The lifting slide of a robot hangs on a ball nut, and this part ties the two together. The datum is the screw's axis and the upper face of the nut's flange; x points to the slide plate.

- Nut: its body, 63 mm in diameter, rises 79 mm above the flange. Eight M8 screws come up through the flange on a 78 mm circle, at 45, 75, 105 and 135 degrees from x and opposite these, reaching 11 mm in.
- Slide plate: its back is at x = 38. Four M10 screws at y = ±52, heights 37 and 64 mm, reach 18 mm in.
- Limit switches at y = 50 have their faces at x = -40 and need a 2 mm gap to steel.
- Upper buffers land at the slide plate's top edge, 80 mm up. They must not strike the nut.
- Neighbours stand at y = ±65.
- Load: 8 kN steady, 28 kN peak.
- The nut must find the screw's axis during assembly.
- Yearly need: 30.

The weight should pass by contact, so the block sits on top of the nut's flange. The eight M8 screws carry vertical load only when the drive pushes the slide down.

It is milled from S355 bar, 76 x 124 x 80 mm. The front meets the slide plate at x = 38. The back at x = -38 is the target for the switches. The width leaves 3 mm to each neighbour. The height brings its top level with the slide plate and 1 mm above the nut, so the buffers land on steel.

The bore is 63.6 mm, 0.3 mm clear a side. The nut can settle on the screw's axis before its screws are tightened. Front and back walls are only 6.2 mm at their thinnest, which is why the M10 threads stand out at y = ±52, beside the bore.

Four M10 screws of class 12.9, at about 48 kN each and a friction of 0.15, hold 29 kN. That covers the peak only at full preload. Tightening by torque can leave a quarter less, 36 kN a screw, which holds 21.6 kN: 6.4 kN short, and with screws alone the block could slip on the slide plate at the peak. So two hardened dowels, 10 x 40 mm, sit at y = ±40, 50 mm up. They carry the whole peak without help from friction: at 14 kN each they bear 178 MPa in shear.

The dowels' holes are drilled and reamed at assembly, through the slide plate and 22 mm into the block, once the nut has found its axis and all screws are tight. They end blind, 6.7 mm from the bore, so no chips reach the nut; the dowels have a thread in their outer end to draw them by. The slide plate's designer is asked for the same two 10 mm holes, 30 mm below the plate's top edge.

The part in OpenSCAD (millimetres):

```openscad
// Nut block. Sits on the ball nut's flange.

$fn = 96;

PITCH = [[3, 0.5], [4, 0.7], [5, 0.8], [6, 1], [8, 1.25], [10, 1.5], [12, 1.75], [20, 2.5], [24, 3]];  // ISO metric coarse
COLUMN = 260;
COLUMN_FACE = COLUMN / 2;
RUNNER_TOP = 55;
CHEEK_T = 25;
CHEEK_X = COLUMN_FACE + RUNNER_TOP;
SLIDE_X = CHEEK_X + CHEEK_T;
SCREW_X = 172;
NUT_D = 63;
NUT_PCD = 78;
NUT_ANGLES = [45, 75, 105, 135, 225, 255, 285, 315];
NUT_PLAY = 0.6;
// it is taller than the nut, and flush with the top of the slide plate
NUT_BLOCK_W = 124;
NUT_BLOCK_H = 80;
NUT_BLOCK_BACK = 38;
NUT_BLOCK_SCREWS = [for (y = [-52, 52], z = [37, 64]) [y, z]];
// they carry the lift's peak load in shear
NUT_BLOCK_DOWEL = [10, 40];
NUT_BLOCK_DOWELS = [for (y = [-40, 40]) [y, 50]];
FRONT = SLIDE_X - SCREW_X;
eps = 0.01;

// A hole that goes up from z = 0.
module bore(d, depth) {
    translate([0, 0, -eps])
        cylinder(d = d, h = depth + eps);
}

// Blind tapped hole for a screw that goes in by grip.
module tap(size, grip) {
    bore(size, grip + ceil(3.5 * lookup(size, PITCH)));
}

// Puts holes into the front face, at points [y, z].
module on_front(points) {
    for (p = points)
        translate([FRONT, p[0], p[1]])
            rotate([0, -90, 0])
                children();
}

difference() {
    translate([-NUT_BLOCK_BACK, -NUT_BLOCK_W / 2, 0])
        cube([FRONT + NUT_BLOCK_BACK, NUT_BLOCK_W, NUT_BLOCK_H]);

    bore(NUT_D + NUT_PLAY, NUT_BLOCK_H + eps);

    for (a = NUT_ANGLES)
        rotate([0, 0, a])
            translate([NUT_PCD / 2, 0, 0])
                tap(8, 11);

    on_front(NUT_BLOCK_SCREWS)
        tap(10, 18);

    // reamed through the slide plate at assembly, for half of a dowel's length and 2 to spare
    on_front(NUT_BLOCK_DOWELS)
        bore(NUT_BLOCK_DOWEL[0], NUT_BLOCK_DOWEL[1] / 2 + 2);
}
```
